- Under a drone's body, one of two level rails from which dealers hang their own equipment.
- Datum: the middle of the rail's straight part; x along it, y away from the aircraft's middle.
- At each end a socket of 12.1 mm bore and 15 mm depth takes the rail, which is glued in with epoxy so that it cannot turn. The socket floors lie at x ±149.7, y −18.5, level with the rail. Their axes stand at 35° to x and open toward the straight part. Each socket hinges on a bolt at x ±162.
- Dealers' clamps fit a 12 mm round bar and need at least 200 mm of straight.
- Equipment weighs 5 kg on two rails. Doubled for manoeuvres, that is 49 N on each, at worst at mid-span.
- Used outdoors in rain. 200 a year.

The sockets and clamps ask for a 12 mm bar with a crank at each end. A tube is lighter than a rod, and one bent piece needs no joints.

With 49 N at the middle of the 324 mm between the bolts the moment is 4.0 N m. A wall of 1.5 mm gives a section modulus of 116 mm³ and a stress of 34 MPa.

The alloy is 6061 in the T4 temper, which bends more readily than T6 and is still strong enough here. Both bends turn 35° at a 36 mm radius, three times the diameter, so one bending die makes the whole piece. They leave 224 mm of straight for the clamps and about 20 mm at each end, more than the sockets take.

The ends stop 0.5 mm short of the socket floors, which leaves room for small errors in the bends. Anodising protects the tube from rain.

CAD program (CadQuery, mm):

```python
"""Payload rail."""

from math import cos, radians, sin, tan
import cadquery as cq

TRACK = 754
FOOT_D = 44
SKID_Z = FOOT_D / 2
LEG_Y = 116
LEG_SPLAY = 20
COLLAR_BOLT = 25
END_FLOOR = 15
RAIL_D, RAIL_WALL, RAIL_Y, RAIL_Z, RAIL_CRANK, RAIL_BEND_R = 12, 1.5, 158, 554, 35, 36


def rail_end():
    """The end of the rail's middle line, at the tube end that hangs on the collar's bolt."""
    splay, crank = radians(LEG_SPLAY), radians(RAIL_CRANK)
    leg = cq.Vector(TRACK / 2, LEG_Y, SKID_Z)
    up = cq.Vector(-sin(splay), 0, cos(splay))
    run = cq.Vector(-cos(crank), sin(crank), 0)
    out = (run - up * run.dot(up)).normalized()
    at = leg + up * ((RAIL_Z - SKID_Z - COLLAR_BOLT * out.z) / up.z)
    return at + out * COLLAR_BOLT + run * (END_FLOOR + 0.5)


def rail_path():
    """A payload rail's middle line, about the middle of its straight."""
    crank = radians(RAIL_CRANK)
    end = rail_end()
    drop = RAIL_Y - end.y
    corner = end.x - drop / tan(crank)
    bend = RAIL_BEND_R * tan(crank / 2)
    bend_x, bend_y = corner + bend * cos(crank), -bend * sin(crank)
    return (
        cq.Workplane("XY")
        .moveTo(-end.x, -drop)
        .lineTo(-bend_x, bend_y)
        .tangentArcPoint((-corner + bend, 0), relative=False)
        .lineTo(corner - bend, 0)
        .tangentArcPoint((bend_x, bend_y), relative=False)
        .lineTo(end.x, -drop)
        .wire()
    )


def make_payload_rail():
    end = rail_end()
    crank = radians(RAIL_CRANK)
    start = cq.Plane(
        origin=(-end.x, end.y - RAIL_Y, 0),
        xDir=(0, 0, 1),
        normal=(cos(crank), sin(crank), 0),
    )
    return (
        cq.Workplane(start)
        .circle(RAIL_D / 2)
        .circle(RAIL_D / 2 - RAIL_WALL)
        .sweep(rail_path())
    )


result = make_payload_rail()
```
